We need a cross member for the tail of a flexible model-car frame, 150 a year. It keeps two plastic side rails apart and carries a 13 mm round post for the body shell.

Take the datum midway between the rails, on the line through their brace holes, with up along the post, which leans 8 degrees forward in the car. The rails' inner faces are 35.5 mm to either side, the rails are 4 mm thick, and each has a 3.8 mm hole on that line for an M3 screw. Each also has a 2.8 mm hole, 4 mm ahead of the line and 7 mm below it. The post stands upright on the datum and is drilled for an M3 thread-forming screw from below.

The rails tilt against each other by several degrees as the frame twists, and the brace must neither stop that nor rattle. The post must stay upright. It carries up to 1 N of shell, plus knocks when the car rolls over.

A rigid joint at both ends would stiffen the frame, so the bar stops 1.2 mm short of each rail. O-rings of 1.5 mm cord fill those gaps, and one more lies under each screw's head, against the rail's outer face, so that no head bears hard on a rail. Squeezed by a fifth, all four let the rails rock without rattling.

On two screws in line the bar could spin and drop the post. An ear at the left end therefore reaches down to the rail's second hole and holds a pressed 2 mm pin. The right end has none, so that rail stays free to tilt.

The bar is an eight-sided section 6.6 mm high, widened by 1.2 mm toward the ends, where 2.5 mm pilot holes, 10 mm deep, take thread-forming M3 screws. A 14 mm hub in the middle seats the post, with a 3.4 mm hole for its screw.

It is PETG, printed lying on its top flat, so hub and bar share the bed and the ear stands up from them. Only the pin's hole is reamed.

CAD program (FreeCAD, mm):

```python
"""Rear brace."""

import math
import FreeCAD as App
import Part
from FreeCAD import Vector

PIN_PRESS_PLASTIC = 1.98
CLEAR = {2: 2.4, 2.5: 2.9, 3: 3.4}
PILOT = {2.5: 2.1, 3: 2.5}  # for thread-forming screws in printed pieces
RAIL_T = 4
RAIL_X = 37.5
SKID_W = 2 * RAIL_X - RAIL_T
BRACE_H, BRACE_HUB_D, BRACE_FLARE, BRACE_FLARE_L = 6.6, 14, 1.2, (7, 11)
BRACE_PIN_AT, BRACE_EAR_R, BRACE_EAR_T, BRACE_EAR_BACK = (4, -7), 3, 5, 0.5  # a pin in the left rail keeps the post upright, and leaves the right rail free to twist
O_RING_GAP = 1.2
SIDES = (-1, 1)


def both_sides(points, column=0):
    """The points and, in reverse, their mirror images."""
    return [*points, *(tuple(-v if k == column else v for k, v in enumerate(p)) for p in reversed(points))]


BRACE_END = SKID_W / 2 - O_RING_GAP
BRACE_EAR_X = BRACE_EAR_BACK - BRACE_END

h, flat = BRACE_H / 2, BRACE_H / 2 * math.tan(math.radians(22.5))
stations = both_sides([(BRACE_END, BRACE_FLARE / 2), (BRACE_END - BRACE_FLARE_L[0], BRACE_FLARE / 2), (BRACE_END - BRACE_FLARE_L[1], 0)])
sections = []
for x, wider in stations:
    corners = both_sides(both_sides([(flat + wider, h), (h + wider, flat)], 1))
    sections.append(Part.makePolygon([Vector(x, y, z) for y, z in corners + corners[:1]]))
bar = Part.makeLoft(sections, True, True)
hub = Part.makeCylinder(BRACE_HUB_D / 2, BRACE_H, Vector(0, 0, -h))

top = Vector(BRACE_EAR_X, 0, 0)
pin = Vector(BRACE_EAR_X, *BRACE_PIN_AT)
along = (pin - top).normalize() * BRACE_EAR_R
across = Vector(1, 0, 0).cross(along)
slot = Part.Wire([
    Part.LineSegment(top + across, pin + across).toShape(),
    Part.Arc(pin + across, pin + along, pin - across).toShape(),
    Part.LineSegment(pin - across, top - across).toShape(),
    Part.Arc(top - across, top - along, top + across).toShape(),
])
ear = Part.Face(slot).extrude(Vector(BRACE_EAR_T, 0, 0))

brace = bar.fuse(hub).removeSplitter().fuse(ear).removeSplitter()

holes = [
    Part.makeCylinder(PIN_PRESS_PLASTIC / 2, BRACE_EAR_T, pin, Vector(1, 0, 0)),
    Part.makeCylinder(CLEAR[3] / 2, BRACE_H + 2, Vector(0, 0, -h - 1)),
]
for s in SIDES:
    holes.append(Part.makeCylinder(PILOT[3] / 2, 10, Vector(s * BRACE_END, 0, 0), Vector(-s, 0, 0)))
for hole in holes:
    brace = brace.cut(hole)

result = brace
Part.show(result)
```
